Two sampling probes are rinsed on the outside while they pass through this block, which travels with them and also seats their guide rod.

Datum: the carriage plate's front face, in the probes' plane, at the height of the plate's fixing holes.

1. Probes: 1.6 mm, vertical, 19 and 37 mm forward. Their tips rise to 8 mm above datum, with a 5 mm taper, and must stay guided.
2. Plate: M3 clearance holes 9 and 17 mm right; 2 mm dowels 0.5 left and 13 right, standing out 4 mm.
3. Rod: 5 mm, 9 forward, 2 right, ending 2 mm below datum. It presses sideways with 5 N.
4. A 7 mm rubber sleeve on the block stops a 12.8 mm tail round the rod at 11 mm above datum, with 18 N.
5. Feeds come from the left, drains leave right, through M3 fittings with 4.2 mm threads. Suction starts before feeding.
6. Sample wells pass 10 mm below datum; nothing may drip.
7. Saline, alkali, dilute hypochlorite. 100 a year.

Hypochlorite rules out aluminium, so I mill the block from rigid PVC.

Each probe gets its own bore, so neither can foul the other. At the top is a 1.7 mm guide about 7 mm long, with a 5 mm dish to lead the tip in. The raised tip stays below it, so the guide always holds the full diameter and nearly closes the top. Under it a 2.8 mm chamber leaves 0.6 mm all round the probe. Liquid enters near the chamber's top and leaves near the bottom. The mouth is open: with suction on, air streams up it and holds the liquid in.

The tower is 14 mm wide, enough for 5 mm of M3 thread on each side of a chamber. Behind it a 14 mm round recess lets the tail come down.

The foot is 8 mm high, which puts the sleeve where the stop is needed. It holds the rod in a 6 mm deep seat: 5 N on 5 x 6 mm is under 0.2 MPa.

The model, in build123d:

```python
"""Probe washer. Each probe has a guide that it never leaves, and under it a chamber with an inlet and a drain of its own.

The analyser sucks at the drain before it feeds wash liquid: the guide closes the top, so air streams up the open mouth and nothing drips.

z runs from the block's underside, 4 mm below the brief's datum. Only WASHER_Z and ROD_Z count from a height on the carriage 90 mm above that datum."""

from build123d import *

PITCH = {1.6: 0.35, 2: 0.4, 2.5: 0.45, 3: 0.5, 4: 0.7, 5: 0.8, 6: 1}
LEAD_IN = 0.3
DOWEL_D = 2
DOWEL_SLIP = 0.03
DOWEL_DEEP = 4.6
ROD_AT = (2, -9)
ROD_D = 5
ROD_Z = (-92, 60)
PROBE_Y = (-37, -19)
WASHER_Z, WASHER_W, WASHER_H, WASHER_Y, WASHER_R = -94, 14, 32, (-43, -14), 1.6
WASHER_FOOT_X, WASHER_FOOT_H, WASHER_SCREWS, WASHER_TAP = 21, 8, (9, 17), 7
WASHER_DOWELS = [(x, WASHER_FOOT_H / 2) for x in (-0.5, 13)]
TAIL_ROOM = 14  # the slider's tail comes down behind the tower
DRAIN_Z, INLET_Z, DISH_D, DISH_ANGLE = 5, 22, 5, 120
GUIDE_D, CHAMBER_D, CHAMBER_TOP = 1.7, 2.8, 23.5
PORT_THREAD = 5
REAR = Rot(-90, 0, 0)
RIGHT = Rot(0, 90, 0)
LEFT = Rot(0, -90, 0)
DOWN = Rot(180, 0, 0)


def either(middle, pitch):
    return middle - pitch / 2, middle + pitch / 2


class Span(BaseSketchObject):
    """A rectangle between two pairs of limits."""

    def __init__(self, u0, u1, v0, v1, radius=0, mode=Mode.ADD):
        (u0, u1), (v0, v1) = sorted((u0, u1)), sorted((v0, v1))
        face = Face(Wire.make_polygon([(u0, v0), (u1, v0), (u1, v1), (u0, v1)]))
        super().__init__(face.fillet_2d(radius, face.vertices()) if radius else face, mode=mode)


class Outline(BaseSketchObject):
    """A polygon that stays where its corners say, whichever way they run."""

    def __init__(self, *corners, mode=Mode.ADD):
        face = Face(Wire.make_polygon(corners))
        super().__init__(face if face.normal_at().Z > 0 else Face(Wire.make_polygon(corners[::-1])), mode=mode)


class Turned(BasePartObject):
    """A profile of (diameter, z) corners, turned about z."""

    def __init__(self, *corners, mode=Mode.ADD):
        super().__init__(Solid.revolve(Face(Wire.make_polygon([(d / 2, 0, z) for d, z in corners])), 360, Axis.Z), mode=mode)


class Tapped(Turned):
    """A tapped hole down -z, and the tap drill's hole beyond it."""

    def __init__(self, size, depth, drilled=None):
        core, drilled = size - PITCH[size], drilled or depth + 2 * PITCH[size]
        super().__init__((0, 0), (size, 0), (size, -depth), (core, -depth), (core, -drilled), (0, -drilled), mode=Mode.SUBTRACT)


class Drilled(Turned):
    """A blind hole down -z that ends in the drill's point."""

    def __init__(self, d, depth):
        super().__init__((0, 0), (d, 0), (d, -depth), (0, -depth - 0.3 * d), mode=Mode.SUBTRACT)


(left, right), (nose, heel) = either(0, WASHER_W), WASHER_Y
with BuildPart() as washer:
    with BuildSketch() as foot:
        Outline((left, 0), (left, nose), (right, nose), (right, heel), (WASHER_FOOT_X, heel), (WASHER_FOOT_X, 0))
        fillet(foot.vertices().group_by(Axis.Y)[0], WASHER_R)
        fillet(foot.vertices().filter_by(lambda v: (v.X, v.Y) == (right, heel)), WASHER_R)
    extrude(amount=WASHER_FOOT_H)
    with BuildSketch() as tower:
        Span(left, right, nose, heel)
        fillet(tower.vertices().group_by(Axis.Y)[0], WASHER_R)
        with Locations(ROD_AT):
            Circle(TAIL_ROOM / 2, mode=Mode.SUBTRACT)
    extrude(amount=WASHER_H)
    with Locations(*[(0, y, WASHER_H) for y in PROBE_Y]):
        CounterSinkHole(GUIDE_D / 2, DISH_D / 2, counter_sink_angle=DISH_ANGLE)
    with Locations(*[Pos(0, y, 0) * DOWN for y in PROBE_Y]):
        Drilled(CHAMBER_D, CHAMBER_TOP)
    with Locations(*[Pos(right, y, DRAIN_Z) * RIGHT for y in PROBE_Y], *[Pos(left, y, INLET_Z) * LEFT for y in PROBE_Y]):
        Tapped(3, PORT_THREAD, right)
    with Locations((*ROD_AT, WASHER_FOOT_H)):  # the rod's lower seat
        CounterSinkHole(ROD_D / 2 + 0.01, ROD_D / 2 + LEAD_IN, WASHER_Z + WASHER_FOOT_H - ROD_Z[0], 90)
    with Locations(*[Pos(x, 0, WASHER_FOOT_H / 2) * REAR for x in WASHER_SCREWS]):
        Tapped(3, WASHER_TAP)
    with Locations(*[Pos(x, 0, z) * REAR for x, z in WASHER_DOWELS]):
        Drilled(DOWEL_D + DOWEL_SLIP, DOWEL_DEEP)

result = washer.part
```
